Four of these stand across a furnace lid, tie its long walls together and hang the lining's tray, 45 kg in all. Heights count from the tube's axis. The walls' inner faces are 457 mm apart; folds along them leave 5.5 to 270.5 mm free, with small bend radii in the corners. The tray is 382 mm wide and reaches up to 211 mm, at up to 200 °C, and must not touch. Its brackets take M5 screws 155 mm either side of centre at 229 mm. A wire loom passes 205 mm to one side at 242 mm in a grommet for a 20 mm hole, an M5 earth stud is needed, and cooling air must pass along the lid. Two ribs must also bear slings for the 70 kg lid. 160 a year.

The room left is an arch round the tray, so the rib is one flat piece of 2 mm S235, laser cut and welded to the walls. It is 457 mm wide and stands 0.5 mm clear of the lower folds. Its 4 mm corner chamfers clear the bends. The inner cut-out keeps 6 mm from the tray, which leaves legs 31.5 mm wide and a bridge 53.5 mm high.

Three slots of 70 × 18 mm in the bridge let the air through, and the middle one takes a lifting shackle. The strip above a slot is 17.75 mm high. With half the lid on it, 350 N × 70 / 8 = 3060 N mm over 105 mm³ gives about 30 MPa. The whole bridge also bends between the walls: 350 N × 457 / 4 = 40 000 N mm over 918 mm³ at the middle slot adds 44 MPa. Together that is about 73 MPa, under a third of S235's 235 MPa.

The slot's 2 mm edge can cut a textile sling, and the plate is weak sideways: a pull at 45° would put 350 N across it too, and 40 000 N mm over 24 mm³ is about 1700 MPa. So the lid is lifted, with its top covers off, by a 1 t bow shackle in the middle slot of each of the two ribs, and the slings hang upright from a spreader beam. The shackle's 11 mm pin passes through the 18 mm slot, and its bow, about 36 mm long inside, reaches over the 17.75 mm strip with room for the sling. Both rules go into the furnace's manual.

The remaining holes fit round the slots: 6.4 mm for pressed-in M5 nuts at the brackets, 20 mm for the grommet, and 5 mm for the earth stud between two slots.

The model, in OpenSCAD:

```openscad
// Lid rib.

$fn = 96;

SIDES = [-1, 1];
SKIN = 1.5;  // painted skins
PLATE = 2;   // carrying plates
LINER = 1;   // stainless liners
CLINCH_HOLE = 6.4;  // M5
GROMMET_HOLE = 20;
EARTH_STUD = 5;
BODY_W = 460;
LID_H = 268;
SPLIT_GAP = 8;
RIM_Z = SPLIT_GAP / 2;  // each shell's rim, from the tube's axis
RIB_GAP = 6;
RIB_PLAY = 0.5;
RIB_SLOT = [70, 18];
RIB_SLOT_PITCH = 90;
BOARD = 48;
HEATER_W = 283;
HEATER_H = 162;
HEATER_PLAY = 0.5;
LINING_W = HEATER_W + 2 * (HEATER_PLAY + BOARD);
LINING_H = HEATER_H + BOARD;
TRAY_DEEP = LINING_H + LINER;
RIB_EARTH = [-RIB_SLOT_PITCH / 2, 240];
BRACKET_Y = 155;
BRACKET_SCREW = 18;
TAIL_END = TRAY_DEEP + 25;
WIRE_DROP = TAIL_END + 6;  // the lid's loom, from the tube's axis
AIR_GAP_Y = 205;

// Cutters for round holes at spots of the XY plane, reaching depth to both sides of it.
module drill(spots, d, depth) {
    for (spot = spots)
        translate(spot)
            cylinder(d = d, h = 2 * depth, center = true);
}

module chamfered_rectangle(size, c) {
    hull() {
        square([size[0] - 2 * c, size[1]], center = true);
        square([size[0], size[1] - 2 * c], center = true);
    }
}

module rounded_rectangle(size, r) {
    offset(r = r)
        square([size[0] - 2 * r, size[1] - 2 * r], center = true);
}

module slot(size) {
    hull()
        for (i = SIDES)
            translate([i * (size[0] - size[1]) / 2, 0])
                circle(d = size[1]);
}

// Ties the long walls together round the tray and carries it; y counts from the tube's axis, away from the joint.
module shell_rib(high) {
    near = RIM_Z + SKIN + RIB_PLAY;
    far = RIM_Z + high - SKIN;
    difference() {
        linear_extrude(height = PLATE, center = true)
            difference() {
                translate([0, (near + far) / 2])
                    chamfered_rectangle([BODY_W - 2 * SKIN, far - near], 4);  // clears the walls' bends
                rounded_rectangle([LINING_W + 2 * (LINER + RIB_GAP), 2 * (TRAY_DEEP + RIB_GAP)], RIB_GAP);
                for (i = [-1:1])  // for the cooling air, and for a shackle's 11 mm pin; the bare edge can cut a sling
                    translate([i * RIB_SLOT_PITCH, (TRAY_DEEP + RIB_GAP + far) / 2])
                        slot(RIB_SLOT);
            }
        drill([for (i = SIDES) [i * BRACKET_Y, TRAY_DEEP + BRACKET_SCREW]], CLINCH_HOLE, PLATE);
        drill([RIB_EARTH], EARTH_STUD, PLATE);
    }
}

difference() {
    shell_rib(LID_H);
    drill([[AIR_GAP_Y, WIRE_DROP]], GROMMET_HOLE, PLATE);
}
```
